A vertical take-off drone stands on one leg under each of its two booms and on a skid at the tail. Design the boom's leg.

- Datum: z = 0 on the boom's axis, positive up; y aft from the nose. The ground is at z = -197.3.
- The boom's underside is at z = -16. It has an opening 50 mm long and 10.4 mm wide with round ends, centred on y = 366. Above it a glued socket, 49.9 x 10.3 mm, reaches up to z = 6.6.
- The balance point is at y = 463; the foot must stand wholly ahead of it.
- A landing with drift pushes the foot sideways with 90 N.
- It flies at 20 m/s and more, so drag matters. It lands on grass.
- 240 a year, no moulding tools.

The sideways push makes 90 x 181 = 16.3 N m where the leg enters the boom, the most bending it sees. Plastic alone would see about 21 MPa there, so I print the leg in ASA with a bore for a 6 mm carbon rod, 140 mm long. By stiffness the rod takes about half: some 370 MPa in the carbon and 11 MPa in the ASA. The rod ends at z = -132. There the ASA carries 90 x 65 = 5.9 N m alone, at about 14 MPa: its highest stress, but well under the 40 MPa or so that it bears.

The leg is a fin, for low drag. It tapers from about 88 x 14 mm under the boom to 44 x 7 mm at the bottom, as the bending does, and rakes aft. The bore leans 11 degrees to stay inside it. A spigot of 49.6 x 10 mm fills the socket up to z = 6.6.

The foot is 9 mm wide and 52 mm long, so it sinks less into grass, and ends at y = 430. The leg is printed lying on its side, so the layers run along it and bending doesn't pull them apart.

CAD program (FreeCAD, mm):

```python
"""Leg."""

import math
import FreeCAD as App
import Part
from FreeCAD import Vector

BOND = 0.15  # glue line
BOOM = (15, 16)  # at the leg: half the width, depth below the axis
BOOM_FULL = 2.5
BOOM_LEAN = 0.1
LEG = [(-7, 331, 421, 15), (-192, 384, 428, 7)]
LEG_SLOT, LEG_ROD, LEG_ROD_Y, LEG_RAKE = (366, 50, 10.4), (6, 140), 358, 11  # y, length, width; the carbon rod in the leg
CORE_TOP = 6.6
FOOT_Z, FOOT = -197.2, (9, 52, 8)


def arch(centre, across, rise, full, lean):
    """Half a section: from centre + across over centre + rise to centre - across."""
    points = []
    for k in range(13):
        c, s = math.cos(k * math.pi / 12), math.sin(k * math.pi / 12)
        r = (abs(c) ** full + abs(s) ** full) ** (-1 / full)
        points.append(centre + across * (r * c * (1 - lean * r * s)) + rise * (r * s))
    start, end = [(rise * way - across * lean) * (math.pi / 12) for way in (1, -1)]
    curve = Part.BSplineCurve()
    curve.interpolate(Points=points, Parameters=[float(k) for k in range(13)], InitialTangent=start, FinalTangent=end)
    return curve.toShape(), points[0], points[-1]


def fin_wire(z, lead, trail, thick):
    """The leg's section at height z."""
    chord, half, edge = trail - lead, thick / 2, 0.8
    poles = [(0, lead), (0.75 * half, lead), (1.45 * half, lead + 0.25 * chord), (0.9 * half, lead + 0.6 * chord), (edge, trail)]
    right, left = Part.BezierCurve(), Part.BezierCurve()
    right.setPoles([Vector(x, y, z) for x, y in poles])
    left.setPoles([Vector(-x, y, z) for x, y in poles[::-1]])
    back = Part.makeLine(Vector(edge, trail, z), Vector(-edge, trail, z))
    return Part.Wire([right.toShape(), back, left.toShape()])


def slot(y, z, length, width, height):
    """An upright block with round ends, long in y, from z up."""
    r, a = width / 2, (length - width) / 2
    p = [Vector(r, y - a, z), Vector(r, y + a, z), Vector(-r, y + a, z), Vector(-r, y - a, z)]
    wire = Part.Wire([
        Part.makeLine(p[0], p[1]),
        Part.Arc(p[1], Vector(0, y + a + r, z), p[2]).toShape(),
        Part.makeLine(p[2], p[3]),
        Part.Arc(p[3], Vector(0, y - a - r, z), p[0]).toShape(),
    ])
    return Part.Face(wire).extrude(Vector(0, 0, height))


LEG_SPAR = App.Placement(Vector(0, LEG_ROD_Y, CORE_TOP - 1), App.Rotation(Vector(1, 0, 0), LEG_RAKE))


def block(width, length, height, corner, edge):
    """A box on z = 0 with round upright corners and a round top edge."""
    part = Part.makeBox(width, length, height, Vector(-width / 2, -length / 2, 0))
    part = part.makeFillet(corner, [e for e in part.Edges if e.BoundBox.ZLength > height / 2])
    return part.makeFillet(edge, [e for e in part.Edges if e.CenterOfMass.z > height - 0.01])


(top, *_), (_, *tip) = LEG
curve, start, end = arch(Vector(0, LEG_SLOT[0], 0), Vector(-BOOM[0] - BOND, 0, 0), Vector(0, 0, -BOOM[1] - BOND), BOOM_FULL, BOOM_LEAN)
boom, foot = Part.Face(Part.Wire([curve, Part.makeLine(end, start)])), block(*FOOT, 4, 3)

part = Part.makeLoft([fin_wire(*row) for row in LEG], True, True)
part = part.cut([boom.extrude(Vector(0, 80, 0)), boom.extrude(Vector(0, -80, 0))])
part = part.fuse(slot(LEG_SLOT[0], top - 12, LEG_SLOT[1] - 0.4, LEG_SLOT[2] - 0.4, CORE_TOP - top + 12))  # spigot
rod = Part.makeCylinder(LEG_ROD[0] / 2 + BOND, LEG_ROD[1] + 5, Vector(0, 0, -LEG_ROD[1] - BOND))
part = part.cut(rod.transformed(LEG_SPAR.toMatrix()))
part = part.fuse(foot.translated(Vector(0, tip[1] + 2 - FOOT[1] / 2, FOOT_Z)))

result = part.removeSplitter()
Part.show(result)
```
